Design the spring that swings a derailleur's body rearward about its pivot, against the pull of the chain.

Datum: the pivot axis, with z from the mounting plate's outer face, seen from outside the bicycle.

- Fixed end: a plate with its face at z = 2 and a 2.7 mm hole at radius 7.9, angle 180°. The hole goes on 3 mm into the plate below.
- Moving end: the body's floor, 1.6 mm thick, with its inner face at z = 29.4 and a like hole at radius 7.9, angle 30° when the body rests on its rear stop. There is 2.5 mm of free space beyond the floor.
- Room: round a bush 8.8 mm across, which widens to 12 mm between z = 26.4 and 28.4, and a 10.5 mm collar from z = 2 to 3.4; inside walls 18.4 mm apart, joined at angle 180° by a half-round end about the pivot axis.
- Torque 0.4 to 0.6 N m at the rear stop, at most 1.6 N m after the body has turned 70° anticlockwise.
- 500,000 a year; greased, some water.

A torsion coil fits the ring-shaped space. In so little room, square wire pays. At the forward stop the torque is about 1.46 N m. In 2 mm square wire that is 1150 MPa; in 2 mm round wire it would be 1860 MPa. I allow 0.7 of a 1900 MPa spring steel, or 1330 MPa.

The coil has a mean diameter of 14.6 mm and about 7.5 turns, which gives about 13.3 N mm per degree. Wound 40° at the rear stop it holds 0.53 N m. Its outside is 16.6 mm, so the coil clears the walls by 0.9 mm. The fixed hook does not: its outer corner stands 9.1 mm from the axis, only 0.1 mm from the body's round end, and play in the hole and the pivot can use that up, so that it rubs. Before the spring is made, that hook and its hole must move 0.3 mm inward, to radius 7.6, which leaves 0.4 mm. It is right-handed, so the body's swing winds it tighter, and its 12.6 mm inside leaves room for that round the bush.

Each end turns into an axial hook, bent round an inside radius of 2 mm, one wire thickness. The hooks have 3.4 mm of straight wire, enough to pass through plate and floor. The wire's edges are rounded by 0.3 mm so that it enters the 2.7 mm holes.

The model shows the spring as it sits at the rear stop, with its hooks 210° apart beyond the whole turns. It must be made with them 170° apart, or it would hold no torque there, and 3 mm longer, so that it presses both hooks home.

The model, in CadQuery:

```python
"""Upper spring, drawn as fitted at the rear stop; free, it is wound 40 degrees less and is 3 mm longer."""

from math import atan2, ceil, degrees
import cadquery as cq

WIRE, WIRE_EDGE, HOOK_R, HOOK_L = 2, 0.3, 3, 3.4  # square spring wire of 1900 MPa or more
FLOOR_ANCHOR = 30
UPPER_COIL = (7.3, 7, 180)
STOP_T = 2
KNUCKLE_T = 1.6
FLOOR = 31
SIDE = "XZ"
UPPER_WINDING = (UPPER_COIL, STOP_T, 1, FLOOR_ANCHOR)


def wire_section(radius, wire):
    return cq.Sketch().push([(radius, 0)]).rect(wire, wire).reset().vertices().fillet(WIRE_EDGE)


def torsion_spring(place, radius, wire, pitch, wound, hand, first, last):
    """A coil that starts on +X of place; both legs are given as leaving +X toward +Y."""
    parts = ceil(wound / 90)
    rise = pitch * wound / 360
    arc = cq.Wire.makeHelix(pitch, rise / parts, radius).Edges()[0]
    path = cq.Wire.assembleEdges(
        [arc.moved(cq.Location((0, 0, rise * n / parts), (0, 0, 1), wound * n / parts)) for n in range(parts)]
    )
    coil = (
        cq.Workplane(SIDE)
        .placeSketch(wire_section(radius, wire))
        .sweep(cq.Workplane(obj=path), isFrenet=True, clean=False)
        .union(first.rotate((0, 0, 0), (1, 0, 0), 180), clean=False)
        .union(last.rotate((0, 0, 0), (0, 0, 1), wound).translate((0, 0, rise)), clean=False)
    )
    if hand < 0:
        coil = coil.mirror(SIDE)
    return cq.Workplane(obj=coil.val().moved(place))


def coil_of(coil, seat, between):
    """Angle that a hook leads by, angle wound and pitch of a pivot spring whose hooks stand so many degrees apart."""
    lead = degrees(atan2(HOOK_R, coil[0]))
    wound = 360 * coil[1] + between - 2 * lead
    return lead, wound, (FLOOR - KNUCKLE_T - seat - 2 * HOOK_R) * 360 / wound


def pivot_spring(coil, seat, hand, floor_angle):
    """One hook stands in the plate at seat, the other in the knuckle's floor."""
    radius, _, start = coil
    lead, wound, pitch = coil_of(coil, seat, hand * (floor_angle - start) % 360)
    section = wire_section(radius, WIRE)
    leg = cq.Workplane("XY", origin=(0, HOOK_R, HOOK_R)).placeSketch(section).extrude(HOOK_L)
    hook = (
        cq.Workplane(SIDE)
        .placeSketch(section)
        .revolve(90, (0, HOOK_R, 0), (1, HOOK_R, 0))
        .union(leg)
    )
    place = cq.Location((0, 0, seat + HOOK_R), (0, 0, 1), start + hand * lead)
    return torsion_spring(place, radius, WIRE, pitch, wound, hand, hook, hook)


result = pivot_spring(*UPPER_WINDING)
```
